Around a 200 V servo motor's wound core, this part insulates the winding, leads off 15 W at up to 130 °C and forms the frame between flange and housing, in a 40 mm square. From its front face (z = 0, seen from the rear) the core, 36.2 mm across twelve flats with a 25.4 mm bore, takes z 4.2 to 27.5 with its coil heads and link board and must run true to a rotor 0.35 mm away; the board's tab for the three motor leads, 12.6 mm wide about x −4.6, rises to y 21.8, and a 1.5 mm brass earth lug from z 13.6 joins the core, the sleeve at 135° and the socket's earth lead; the flange enters with a 34.97 mm spigot 2.9 mm long, and the housing starts at z = 29 with a 35 mm bore; a 33.5 × 1 mm O-ring seals each of the two joints. Two 4.5 mm tie-screw sleeves lie on a 46 mm circle at 135° and 315°, M4 screws with 7 mm heads at 45° and 225°, 2 mm dowels at x 11.7, y −17.4, and a 16 × 15.4 mm socket on top at x −6.7, y 23.3, z 19.5, with four M2 screws for its plug, 21 mm apart in x and 12 mm in z about its middle, for 30,000 motors a year.

One material can insulate, seal and carry the load if it is moulded straight round the core. I use a bakelite-type thermoset filled with mineral and glass, at 0.9 W/m K or more, since the 15 W must cross it.

The wall is thin: just over 1 mm where the core's corners come nearest the flat sides. That keeps the heat's path short. Two corners are cut back to about 12.5 mm from the middle planes at the front, which makes room for the M4 heads.

Moulding alone would not centre the ends well enough for a 0.35 mm gap. Both are turned with the core's bore as the reference: a 35 mm recess 3 mm deep in front, and a 34.97 mm spigot with an O-ring groove behind. The dowel holes taper slightly, from 2.2 to 2.1 mm. A raised block on top surrounds the socket and holds four M2 inserts for its plug.

CAD program (build123d, mm):

```python
"""Stator body. z = 0 is its front face.

STATOR_AT, CORE_AT, LINK_AT, LUG_AT and a port's station count from the motor's mounting face, 5 mm in front of that.
"""

import math
from dataclasses import dataclass
from build123d import *

FRAME = 40
CORNER_R = 3
DRAFT = 0.5
STATOR_RELIEF = 12.8
RELIEF_R, EDGE_R, BLOCK_R = 3.4, 0.6, 0.8
BOLT_R = 23  # mounting face of the 40 mm servo frame: pilot 30 h7, two M4 screws on a circle of 46
TIE_ANGLE = 135
SLEEVE_D = 4.5
DOWEL_D, DOWEL_L, DOWEL_IN, DOWEL = 2, 6, 2.5, (11.7, -17.4)  # flange and housing are clocked on the stator by a dowel each
LEAD_IN = 0.3
FLANGE_T = 5
STATOR_AT, STATOR_L = FLANGE_T, 29
BORE_D, RECESS_L, SPIGOT_D, SPIGOT_ID, SPIGOT_L = 35, 3, 34.97, 31, 2.9  # a recess in front for the flange's spigot, and a spigot behind for the housing's bore
GROOVE_D, GROOVE_W, GROOVE_AT = 33.45, 1.4, 0.7  # O-ring groove in the spigot
MOULDED_PLAY = 0.2  # where a moulded piece is located
TEETH, CORE_AF, CORE_BORE, SHEET_T, SHEETS = 12, 36.2, 25.4, 0.5, 30  # each tooth is a stack of its own, wound before the ring is closed
HEAD_H = 3.4
RESIN_T = 1.2  # over the front coil heads
CORE_L = SHEETS * SHEET_T
CORE_AT = STATOR_AT + RECESS_L + RESIN_T + HEAD_H
LINK_GAP, LINK_T, SOLDER_H = 0.3, 1, 0.2  # resin under the link board, the board, its solder joints
LINK_AT = CORE_AT + CORE_L + HEAD_H + LINK_GAP
LINK_ID, TAB_W, TAB_TOP = 25.8, 12.6, 21.8
LEAD_PITCH = 4.6
LEAD_Y = 20.6
LUG_AT, LUG_T, LUG_W, LUG_ARM, LUG_TOP, LUG_EYE = 18.6, 1.5, 6.6, 4.2, 22, (-11.2, 19.5)  # joins earth lead, core and one sleeve
LUG_HOLE, BRAZE_GAP = 1.2, 0.05  # the lug's saddle laps the sleeve by three times its wall, with a gap for the silver braze
VEE_X = 18.9
INSERT_D, INSERT_L = 3, 3
PIN_D = 1
PIN_TAIL = 2
SOCKET_T = 1.5
GATE_MARK = 0.15


@dataclass(frozen=True)
class Port:
    """A socket on top of the motor: where it stands, its seat, and the pattern that its plug shares."""
    x: float
    y: float
    station: float
    pad: tuple
    plate: tuple
    shroud: tuple
    pins: tuple
    screws: tuple
    cable_d: float
    cable_h: float


def corners(x, y):
    return ((x, -y), (x, y), (-x, y), (-x, -y))


def row(count, pitch, y=0):
    return tuple((pitch * (k - (count - 1) / 2), y) for k in range(count))


POWER = Port(-6.7, 23.3, 24.5, (26.6, 19), (16, 15.4), (14, 6), row(4, 3)[::-1], corners(10.5, 6), 6.2, 6.5)  # JN4 pins: 1 earth, 2 U, 3 V, 4 W
LEDGE, WELL_Y = 0.8, 19.5  # under the sockets' plates
EYE_ROOM, EARTH_WAY, EARTH_WELL_Y = (5.4, 3.5), (1.4, 2), 18.8  # for the lug's eye and the earth lead, in front of pin 1
UP = (Align.CENTER, Align.CENTER, Align.MIN)
DOWN = (Align.CENTER, Align.CENTER, Align.MAX)


def polar(radius, angle):
    return radius * math.cos(math.radians(angle)), radius * math.sin(math.radians(angle))


def opposite(points):
    """The points, and the same half a turn on."""
    return [*points, *((-x, -y) for x, y in points)]


def ring(outside, inside, z=0):
    with BuildSketch(Plane.XY.offset(z)) as sketch:
        Circle(outside / 2)
        Circle(inside / 2, mode=Mode.SUBTRACT)
    return sketch.sketch


def half_section(profile):
    """The face that a turned piece is revolved from: (diameter, z) all round."""
    with BuildSketch(Plane.XZ) as sketch:
        Polygon(*[(d / 2, z) for d, z in profile], align=None)
    return sketch.sketch


def drafted(outline, length, angle=DRAFT):
    """An outline drawn out along its normal, with walls that lean in by the angle."""
    prisms = []
    for face in outline.faces():
        plane = Plane(face)
        prism = Solid.extrude(face, plane.z_dir * length)
        walls = [wall for wall in prism.faces() if abs(wall.normal_at().dot(plane.z_dir)) < 0.5]
        prisms.append(prism.draft(walls, plane, angle if length > 0 else -angle))
    return prisms


def top_of(port, y, station):
    """A plane at height y under a socket, with the socket's own x and y, in a piece that starts at that station."""
    return Plane(origin=(port.x, y, port.station - station), x_dir=(-1, 0, 0), z_dir=(0, 1, 0))


def body_outline(half, relief, flank=None, z=0):
    """The square body, with a relief at two corners. flank: a groove or crown cut out of its left side, and of its right."""
    with BuildSketch(Plane.XY.offset(z)) as sketch:
        RectangleRounded(2 * half, 2 * half, CORNER_R)
        with Locations(*opposite([(relief + 10, relief + 10)])):
            RectangleRounded(20, 20, RELIEF_R, mode=Mode.SUBTRACT)
        if flank:
            with PolarLocations(0, 2):
                add(flank, mode=Mode.SUBTRACT)
        fillet([v for v in sketch.vertices() if abs(min(abs(v.X), abs(v.Y)) - relief) < 1e-6 and max(abs(v.X), abs(v.Y)) > VEE_X - 0.1], EDGE_R)
    return sketch.sketch


def stator_outline():
    return body_outline(FRAME / 2, STATOR_RELIEF, z=STATOR_L)


def core_outline(z=0):
    with BuildSketch(Plane.XY.offset(z)) as sketch:
        RegularPolygon(CORE_AF / 2, TEETH, major_radius=False)
    return sketch.sketch


LEAD_PADS = [(-LEAD_PITCH * k, LEAD_Y) for k in (2, 1, 0)]  # U, V, W
TIES = opposite([polar(BOLT_R, TIE_ANGLE)])


def link_outline():
    with BuildSketch() as sketch:
        add(core_outline())
        with Locations((LEAD_PADS[1][0], TAB_TOP)):
            Rectangle(TAB_W, TAB_TOP / 2, align=(Align.CENTER, Align.MAX))
        fillet(sketch.vertices().group_by(Axis.Y)[-1], 0.8)
        Circle(LINK_ID / 2, mode=Mode.SUBTRACT)
    return sketch.sketch


def make_earth_lug(gap=BRAZE_GAP):
    """Its saddle is silver-brazed to a tie sleeve, and its foot soldered to the back of a tooth. The earth lead is hooked through its eye and soldered."""
    elbow = Vector((CORE_AF / 2 + LUG_ARM / 2 + 0.5, -LUG_W / 2)).rotate(Axis.Z, TIE_ANGLE)
    with BuildPart() as lug:
        with BuildSketch():
            with PolarLocations(CORE_AF / 2, 1, TIE_ANGLE):
                Rectangle(LUG_TOP - CORE_AF / 2, LUG_W, align=(Align.MIN, Align.CENTER))
            SlotCenterPoint((elbow + Vector(LUG_EYE)) / 2, LUG_EYE, LUG_ARM)
            with Locations(TIES[0]):
                Circle(SLEEVE_D / 2 + gap, mode=Mode.SUBTRACT)
            with Locations(LUG_EYE):
                Circle(LUG_HOLE / 2, mode=Mode.SUBTRACT)
        extrude(amount=LUG_T)
    return lug.part


def wound_stator():
    """The room that the wound core, its link board and the earth lug with its braze take in the resin; the resin between the coils is left out"""
    start = RECESS_L + RESIN_T
    with BuildPart() as room:
        extrude(core_outline(start), LINK_AT + LINK_T + SOLDER_H - STATOR_AT - start)
        with BuildSketch(Plane.XY.offset(LINK_AT - STATOR_AT)):
            add(link_outline())
        extrude(amount=LINK_T)
        with Locations((0, 0, LUG_AT - STATOR_AT)):
            add(make_earth_lug(gap=0))
        Cylinder(CORE_BORE / 2, STATOR_L, align=UP, mode=Mode.SUBTRACT)
    return room.part


def stator_skin():
    """The resin's outside, with the raised block of the power socket."""
    with BuildPart() as skin:
        with BuildSketch(Plane.XY.offset(STATOR_L), mode=Mode.PRIVATE) as block:
            with Locations((POWER.x, POWER.y + 1)):
                Rectangle(POWER.pad[0], 9, align=(Align.CENTER, Align.MAX))
        add(drafted(block.sketch, -POWER.pad[1]))
        fillet(skin.faces().sort_by(Axis.Z)[0].edges().filter_by(Axis.Y), BLOCK_R)
        add(drafted(stator_outline(), -STATOR_L))
        split(bisect_by=top_of(POWER, POWER.y, STATOR_AT), keep=Keep.BOTTOM)
    return skin.part


def power_well():
    """The room that the power socket and its leads take in the resin; the resin between the leads is left out"""
    with BuildPart() as well:
        with Locations(top_of(POWER, POWER.y, STATOR_AT)):
            Box(*POWER.plate, SOCKET_T, align=DOWN)
            with Locations((POWER.plate[0] / 2, 0)):
                Box(2 * GATE_MARK, 2, SOCKET_T, align=DOWN)
            Box(POWER.plate[0] - 2 * LEDGE, POWER.plate[1] / 2 - LEDGE, POWER.y - WELL_Y, align=(Align.CENTER, Align.MIN, Align.MAX))
            with Locations((POWER.pins[0][0], LUG_AT + LUG_T / 2 - POWER.station)):
                Box(*EYE_ROOM, POWER.y - EARTH_WELL_Y, align=DOWN)
            with Locations((*POWER.pins[0], EARTH_WELL_Y - POWER.y)):
                Box(EARTH_WAY[0], POWER.station - LUG_AT, EARTH_WAY[1], align=(Align.CENTER, Align.MAX, Align.MIN))
            with Locations(*POWER.pins):
                Cylinder(PIN_D / 2, SOCKET_T + PIN_TAIL, align=DOWN)
    return well.part


with BuildPart() as body:
    add(stator_skin())
    extrude(ring(SPIGOT_D, SPIGOT_ID, STATOR_L), SPIGOT_L)
    chamfer(body.faces().sort_by(Axis.Z)[-1].outer_wire().edges(), LEAD_IN)
    extrude(ring(BORE_D, GROOVE_D, STATOR_L + GROOVE_AT), GROOVE_W, mode=Mode.SUBTRACT)
    revolve(half_section([(0, 0), (BORE_D + 2 * LEAD_IN, 0), (BORE_D, LEAD_IN), (BORE_D, RECESS_L), (0, RECESS_L)]), Axis.Z, mode=Mode.SUBTRACT)
    with Locations((0, 0, STATOR_L)):
        CounterSinkHole(CORE_BORE / 2, CORE_BORE / 2 + LEAD_IN, counter_sink_angle=90)
    add(wound_stator(), mode=Mode.SUBTRACT)
    add(power_well(), mode=Mode.SUBTRACT)
    with Locations(top_of(POWER, POWER.y, STATOR_AT)), Locations(*POWER.screws):
        Cylinder(INSERT_D / 2, INSERT_L, align=DOWN, mode=Mode.SUBTRACT)
        Cylinder(1, INSERT_L + 0.8, align=DOWN, mode=Mode.SUBTRACT)
    with Locations(*TIES):
        Cylinder(SLEEVE_D / 2, STATOR_L, align=UP, mode=Mode.SUBTRACT)
    with Locations(Plane((*DOWEL, 0)), Plane((*DOWEL, STATOR_L), z_dir=(0, 0, -1))):
        Cone((DOWEL_D + MOULDED_PLAY) / 2, (DOWEL_D + MOULDED_PLAY / 2) / 2, DOWEL_L - DOWEL_IN + 0.5, align=UP, mode=Mode.SUBTRACT)

result = body.part
```
